Datum: shoulder axis and the reducers' output faces, x outboard; y rearward, z up, angles from +y, mm.
- Lower link of a robot arm, joining two parallel reducers, 850 apart in z.
- Shoulder output: 200 across, twelve M16 on 132. Elbow output: 165 across, twelve M12 on 132. First thread at 15°; 12 mm pins at 120° and 240°, on 176 and 140.
- It strikes buffers at radius 130 round the shoulder, at 2° (59 kN), and 114 round the elbow, at 68° (35 kN at peak torque, about 40 in a hit). Stop blocks begin 8 inboard at the shoulder and 9 at the elbow. What strikes must pass between the reducer's case, 230 across, and a bore of 286 at the shoulder, over screw heads 39 inboard; at the elbow, outside a case 198 across and over the stop's foot, 41 inboard.
- Zero gauges work 23 inboard. At the shoulder one drops into a 90° notch in this piece, at 0°; at the elbow this piece carries one, 10 across, at 68°.
- Inboard cable clamps: M6, 33 apart, at (45, 235) along 25° and (30, 470) along 140°. One earth screw.
- Outboard caps, 172 across, on 60 mm M6 posts.
- Peak torque: 7.7 kN m at the shoulder, 4 at the elbow. Low mass matters.
- Over a metre, only light alloy can be machined. 1,000 yearly.

The piece is 1,134 mm long, so it must be light alloy. It is a cored sand casting in A356-T6, with both reducer seats cut in one clamping to keep the axes parallel.

The forearm hangs to one side, so the link is twisted as well as bent. A closed box suits both: side walls of 17 to 18 mm, an inner floor of 16 mm and an arched outer face up to 226 mm away. The walls are 14 mm round the ends, and thin to 8.7 mm at the hollow corners just above the shoulder. Peak bending stays under 20 MPa. Two cross ribs tie the floor to the walls. Three 60 mm windows carry the core and are plugged afterwards.

At each end a 174 mm recess leads to a hub behind the reducer. The screws sit there on hardened washers, on a milled ring. At 90 kN each the shoulder's twelve hold 12 × 90 × 0.066 × 0.15 = 10.7 kN m by friction.

Two lugs, cast on the inner face, meet the stop buffers. Bosses inside the box tie them to hub and wall.

The part in CadQuery (millimetres):

```python
"""Link arm. Here x = 0 is the robot's middle plane and x runs inboard: the output faces lie at x = -143, and outboard is -x."""

import math
import cadquery as cq


def polar(radius, angle, centre=(0, 0)):
    return centre[0] + radius * math.cos(math.radians(angle)), centre[1] + radius * math.sin(math.radians(angle))


def ring(diameter, count, start=0, centre=(0, 0)):
    return [polar(diameter / 2, start + 360 * k / count, centre) for k in range(count)]


def oblong(u0, u1, v0, v1, r):
    return [(u0 + r, v0 + r, r), (u1 - r, v0 + r, r), (u1 - r, v1 - r, r), (u0 + r, v1 - r, r)]


LEAD_IN = 0.5  # chamfer of bores, spigots and shaft ends
STOCK = 4  # machining stock on castings
DRAFT = math.tan(math.radians(1.2))
PITCH = {3: 0.5, 4: 0.7, 5: 0.8, 6: 1, 8: 1.25, 10: 1.5, 12: 1.75, 16: 2, 20: 2.5}
LINK_DOWEL = (12, 40)

LINK_L = 850
SHOULDER_LUG = dict(radius=130, angle=2, half_angle=13, width=22, height=30)  # 76 MPa at its root at peak torque
ELBOW_LUG = dict(radius=114, angle=68, half_angle=13, width=24, height=33)  # 70 MPa in a hit
ARM_CLAMP_SCREWS = 33  # DIN 3015-1, group 3, for the cables that go on to the forearm
LINK_CLAMPS = [((45, 235), 115), ((30, 470), 50)]  # place on the inner face, and the way the cables run there


def clamp_screws(at=(0, 0), heading=0):
    return ring(ARM_CLAMP_SCREWS, 2, heading + 90, at)


CARRIER_DOWEL_ANGLES = (60, 300)  # between the crank gears, where an anvil reaches the carrier's back
OUTPUT_CIRCLE = 132
CARRIERS = (200, 165)  # shoulder and elbow reducer
DOWEL_CIRCLES = (176, 140)
LINK_X, LINK_WALL, LINK_FLOOR, LINK_EDGE = -138, 14, 16, 14
OUTPUT_X = LINK_X - 5
LINK_RIM = [(0, 0, 154), (173, 106, -46), (93, 751, -5), (0, LINK_L, 130), (-93, 751, -5), (-173, 106, -46)]
LINK_CROWN = [(-238, -160), (-306, 0), (-341, 140), (-364, 425), (-348, 710), (-314, LINK_L), (-254, 990)]  # (x, z) of the outer face
LINK_ENDS = [(0, 0), (0, LINK_L)]
LINK_RIBS = (290, 540)  # cross ribs
RECESS_D = 174
RECESS_X = -262
HUB_X = -184
CAP_POST = 60
LINK_WINDOWS, WINDOW_D = [(-20, 160), (-15, 360), (0, 640)], 60  # the core's prints
WINDOW_CORED = WINDOW_D - 6  # the hole as cast
HUB_LAND, HUB_LAND_X, BOSS_X = (100, 163), HUB_X + 3, RECESS_X + CAP_POST - 2  # a milled ring under the washers
LINK_DOWELS = [polar(circle / 2, 180 - angle, end) for end, circle in zip(LINK_ENDS, DOWEL_CIRCLES) for angle in CARRIER_DOWEL_ANGLES]
# holes: side, level, places, kind (drill, tap or ream), diameter, depth
LINK_DOWEL_HOLES = ("+X", OUTPUT_X, LINK_DOWELS, "ream", LINK_DOWEL[0], LINK_DOWEL[1] / 2 + 0.5)
LINK_SHOULDER_HOLES = ("-X", HUB_LAND_X, ring(OUTPUT_CIRCLE, 12, 15), "drill", 17.5, OUTPUT_X - HUB_LAND_X)  # the well leaves 32 across for a bit on an extension
LINK_ELBOW_HOLES = ("-X", HUB_LAND_X, ring(OUTPUT_CIRCLE, 12, 15, LINK_ENDS[1]), "drill", 13.5, OUTPUT_X - HUB_LAND_X)
LINK_POST_THREADS = ("-X", RECESS_X + CAP_POST, LINK_ENDS, "tap", 6, 12)
LINK_LUGS = list(zip(LINK_ENDS, (SHOULDER_LUG, ELBOW_LUG)))
LINK_EARTH_THREAD = ("+X", LINK_X, [(75, 370)], "tap", 6, LINK_FLOOR)
LINK_CLAMP_THREADS = ("+X", LINK_X, [at for place in LINK_CLAMPS for at in clamp_screws(*place)], "tap", 6, LINK_FLOOR)
GAUGE_D = 10
NOTCH_DEPTH = 2
NOTCH_L = 5
GAUGE_X = -120
ELBOW_GAUGE = (cq.Plane((0, 0, LINK_L), (1, 0, 0), (0, *polar(1, ELBOW_LUG["angle"]))), ELBOW_LUG["radius"] + ELBOW_LUG["width"] / 2,
               [(GAUGE_X, 0)], "ream", GAUGE_D, ELBOW_LUG["width"])
SHOULDER_NOTCH = cq.Plane((GAUGE_X, SHOULDER_LUG["radius"] + SHOULDER_LUG["width"] / 2 - 0.5, 0), (1, 0, 0), (0, 1, 0))  # on the link arm's lug


def face(side, level, at=(0, 0)):
    """The plane of a face, with its z pointing out of the metal. A slanted face has a plane for its side."""
    if isinstance(side, cq.Plane):
        return cq.Plane(side.toWorldCoords((*at, level)), side.xDir, side.zDir)
    way = 1 if side == "+X" else -1
    return cq.Plane((level, *at), (0, way, 0), (way, 0, 0))


def tangents(rim, grow=0):
    """The straight stretches of a rim, each from one circle to the next."""
    lines = []
    for (u0, v0, r0), (u1, v1, r1) in zip(rim, rim[1:] + rim[:1]):
        out = math.degrees(math.atan2(v1 - v0, u1 - u0) - math.acos((r0 - r1) / math.hypot(u1 - u0, v1 - v0)))
        lines.append((polar(r0 + grow, out, (u0, v0)), polar(r1 + grow, out, (u1, v1))))
    return lines


def outline(plane, rim, grow=0):
    if len(rim) == 1:
        u, v, r = rim[0]
        return cq.Workplane(plane).moveTo(u, v).circle(r + grow)
    lines = tangents(rim, grow)
    path = cq.Workplane(plane).moveTo(*lines[0][0])
    for (_, end), (following, _) in zip(lines, lines[1:] + lines[:1]):
        path = path.lineTo(*end).tangentArcPoint(following, relative=False)
    return path.close()


def prism(rim, start, end, grow=0):
    return outline(face("+X", start), rim, grow).extrude(end - start)


def drafted(side, rim, levels, parting, true_at, grow=0, slope=DRAFT):
    """A prism through the levels that is widest at the parting and has the rim's size at true_at."""
    wider = [grow + slope * (abs(true_at - parting) - abs(level - parting)) for level in levels]
    wires = [outline(face(side, level), rim, more).val() for level, more in zip(levels, wider)]
    return cq.Workplane(obj=cq.Solid.makeLoft(wires, True))


def round_body(plane, profile):
    """A body turned about the plane's z. The profile has diameters, heights and, for rounded corners, radii."""
    half = cq.Sketch().polygon([(d / 2, z) for d, z, *_ in profile + profile[:1]])
    for d, z, *radius in profile:
        if radius:
            half = half.vertices(cq.NearestToPointSelector((d / 2, z, 0))).fillet(radius[0]).reset()
    upright = cq.Plane(plane.origin, plane.xDir, plane.xDir.cross(plane.zDir))
    return cq.Workplane(upright).placeSketch(half).revolve(360, (0, 0), (0, 1))


def tube(bore, outside, start, end):
    return [(bore, start), (outside, start), (outside, end), (bore, end)]


def bore(body, at, d, depth, edge=LEAD_IN):
    """A seat in the inner face, with a lead-in at its mouth."""
    profile = [(0, 0.5), (d + 2 * edge + 1, 0.5), (d, -edge), (d, -depth), (0, -depth)]
    return body.cut(round_body(face("+X", LINK_X, at), profile))


def pilot(kind, d, depth):
    """Diameter and depth of the drilling that goes before a tap or reamer."""
    if kind == "tap":
        return round(d - PITCH[d] + 0.01, 1), depth + 2 * PITCH[d]
    return round(d - 0.2, 1), depth + 0.55


def drill(body, *patterns):
    for side, level, places, kind, d, depth in patterns:
        wall = [(0, 0.5), (d, 0.5), (d, -depth)]
        if kind in ("tap", "ream"):
            core, deep = pilot(kind, d, depth)
            wall += [(core, -depth), (core, -deep), (0, -deep - 0.3 * core)]
        else:
            wall += [(0, -depth)]
        for at in places:
            body = body.cut(round_body(face(side, level, at), wall))
    return body


def vee_notch(body, plane):
    ridge = [(way * NOTCH_L / 2, 0, 0.03) for way in (-1, 1)]
    return body.cut(drafted(plane, ridge, (-NOTCH_DEPTH, 1), 1, -NOTCH_DEPTH, slope=1))


def sector(inside, outside, middle, half_angle, corner, inset=0):
    """The outline of a piece of a ring between two radii, drawn in by the inset on all sides."""
    inside, outside = inside + inset, outside - inset
    inner = half_angle - math.degrees(math.asin(inset / inside))
    outer = half_angle - math.degrees(math.asin(inset / outside))
    piece = (
        cq.Sketch()
        .arc((0, 0), inside, middle - inner, 2 * inner)
        .arc((0, 0), outside, middle - outer, 2 * outer)
        .segment(polar(inside, middle - inner), polar(outside, middle - outer))
        .segment(polar(inside, middle + inner), polar(outside, middle + outer))
        .assemble()
        .vertices()
        .fillet(corner - inset)
        .reset()
    )
    return piece.faces().val().outerWire()


def lug_body(end, lug, taper=1.5):
    """A stop lug that stands on the inner face and narrows towards its tip."""
    inside, outside = lug["radius"] - lug["width"] / 2, lug["radius"] + lug["width"] / 2
    wires = []
    for height in (0, lug["height"]):
        wire = sector(inside, outside, lug["angle"], lug["half_angle"], 3, height * math.tan(math.radians(taper)))
        wires.append(wire.moved(cq.Location(face("+X", LINK_X + height, end))))
    return cq.Workplane(obj=cq.Solid.makeLoft(wires, True))


def beyond_crown(lower=0):
    """All that lies outside the link arm's arched face."""
    return (
        cq.Workplane("XZ", origin=(0, 200, 0))
        .spline([(x + lower, z) for x, z in LINK_CROWN])
        .lineTo(-400, LINK_CROWN[-1][1])
        .lineTo(-400, LINK_CROWN[0][1])
        .close()
        .extrude(400)
    )


def fillet_inner_wires(body, surface, radius):
    edges = [edge for wire in surface.innerWires() for edge in wire.Edges()]
    return body.newObject(edges).fillet(radius)


def link_arm_outside():
    link = drafted("+X", LINK_RIM, (LINK_X, -380), LINK_X, LINK_X).cut(beyond_crown())
    link = link.faces("%EXTRUSION").edges().fillet(LINK_EDGE)
    for at in LINK_ENDS:  # recess, ledge for the cap, well for the bolts and boss for the cap's post
        link = link.cut(round_body(face("+X", 0, at), [
            (0, -380), (RECESS_D + 7, -380), (RECESS_D, RECESS_X), (RECESS_D - 6, RECESS_X), (RECESS_D - 10, HUB_X, 2), (HUB_LAND[0] + 4, HUB_X),
            (HUB_LAND[0], HUB_X + 5, 2), (40, HUB_X + 5, 4), (34, BOSS_X, 1.5), (0, BOSS_X)]))
    link = fillet_inner_wires(link, link.faces("%EXTRUSION").val(), 5)
    for end, lug in LINK_LUGS:
        link = link.union(lug_body(end, lug))
    inner_face = max(link.faces("|X").vals(), key=lambda f: f.Area())
    return fillet_inner_wires(link, inner_face, 2.5)


def link_arm_core():
    room = [(0, 0, 154), (150, 150, -30), (112, 738, -26), (0, LINK_L, 130), (-112, 738, -26), (-150, 150, -30)]
    core = drafted("+X", room, (LINK_X - LINK_FLOOR, -380), LINK_X, LINK_X, grow=-LINK_WALL)
    core = core.cut(beyond_crown(LINK_WALL + 1))
    core = core.faces("%EXTRUSION").edges().fillet(6)
    for at in LINK_ENDS:  # hubs
        core = core.cut(prism([(*at, RECESS_D / 2 + LINK_WALL + 1)], LINK_X, -400))
    for end, lug in LINK_LUGS:  # bosses that tie the lugs to hub and wall
        core = core.cut(prism([(*polar(lug["radius"], lug["angle"], end), 36)], LINK_X, LINK_X - 24))
    for z in LINK_RIBS:
        core = core.cut(prism(oblong(-150, 150, z - 4, z + 4, 1), LINK_X, LINK_X - 50))
    for at in LINK_WINDOWS:
        core = core.union(round_body(face("+X", 0, at), [
            (0, LINK_X - 20), (WINDOW_CORED, LINK_X - 20), (WINDOW_CORED, LINK_X), (WINDOW_CORED - 4, LINK_X + 45), (0, LINK_X + 45)]))
    return core


link = link_arm_outside().cut(link_arm_core())
for end, carrier in zip(LINK_ENDS, CARRIERS):
    link = bore(link, end, carrier, LINK_X - OUTPUT_X, edge=0)
for at in LINK_WINDOWS:
    link = bore(link, at, WINDOW_D, LINK_FLOOR + 1)
for end in LINK_ENDS:
    link = link.cut(prism([(*end, 17)], RECESS_X + CAP_POST, RECESS_X + CAP_POST - 4 * STOCK, grow=STOCK))
    link = link.cut(round_body(face("+X", 0, end), tube(*HUB_LAND, HUB_X - 3, HUB_LAND_X)))
link = drill(link, LINK_SHOULDER_HOLES, LINK_ELBOW_HOLES, LINK_POST_THREADS, LINK_CLAMP_THREADS, LINK_EARTH_THREAD, LINK_DOWEL_HOLES, ELBOW_GAUGE)
link = vee_notch(link, SHOULDER_NOTCH)

result = link
```
